A robot's sheet aluminium hood, about 1.6 kg with its window, must hook on at the lower edge of the nose without visible screws, and lift straight up for service. Design the piece behind that edge which does the hooking. The frame offers two M5 cap screws as pegs, standing on a 25 mm square cross tube: heads 8.5 mm across and 5 mm high, 150 mm each side of the middle, 21.5 mm behind the nose's inner face. Above the tube's top, 20 mm up, the window's edge begins on that inner face; frame posts stand 210 mm from the middle. The hood is 2 mm sheet, and rattles over slab edges in rain. It rests on the frame higher up, where eight M4 screws through its top hold it down; they are undone before it is lifted. Make 50 a year.

An angle of 2 mm aluminium 5052, laser-cut and folded once, can be spot-welded to the hood's inner face and coated with it, so no fastener shows.

It is 360 mm long, which passes both pegs by 30 mm and stays between the posts. The upright leg is 17 mm high and ends 2 mm under the window. The flat leg reaches 34 mm back and lies 1 mm above the tube, so the hood doesn't rest on it, and the peg heads stand 2 mm above the sheet.

Each peg gets a slot of 9 x 14 mm. Fore and aft there is only 0.25 mm of play on each side of the head, or about 0.17 mm once 0.08 mm of paint lies on the slot's walls, which keeps the nose from swinging out. Sideways there is 2.75 mm, enough for the errors of a welded frame and a folded hood.

The model, in CadQuery:

```python
"""Hood tongue, in its place on the robot: x runs rearward and z up from the ground; the nose's inner face lies at x = 4, the cross tube's top at z = 144."""

import cadquery as cq

SHEET, SHEET_R = 2, 2.5  # panels and small brackets, with the inner bend radius
TUBE = 25
PANEL_PROUD = 2
SKIRT_Z = 115
FRAME_X0 = 13
FRONT_POST_X = FRAME_X0 + TUBE / 2
FOOT_Z = SKIRT_Z + PANEL_PROUD + SHEET
TRAY_SCREW_Y = 150
SIDES = (-1, 1)  # left, right

NOSE_SCREWS = [(FRONT_POST_X, s * TRAY_SCREW_Y) for s in SIDES]  # their heads are the pegs that the nose drops over

x, z = PANEL_PROUD + SHEET, FOOT_Z + TUBE + 1
part = (
    cq.Workplane("XZ")
    .polyline([
        (FRAME_X0 + TUBE, z),
        (x, z),
        (x, z + 17),
        (x + SHEET, z + 17),
        (x + SHEET, z + SHEET),
        (FRAME_X0 + TUBE, z + SHEET),
    ])
    .close()
    .extrude(TRAY_SCREW_Y + 30, both=True)
)
part = part.edges(cq.selectors.NearestToPointSelector((x, 0, z))).fillet(SHEET_R + SHEET)
part = part.edges(cq.selectors.NearestToPointSelector((x + SHEET, 0, z + SHEET))).fillet(SHEET_R)

slots = cq.Workplane("XY", origin=(0, 0, z)).pushPoints(NOSE_SCREWS).slot2D(14, 9, 90).extrude(SHEET)

result = part.cut(slots)
```
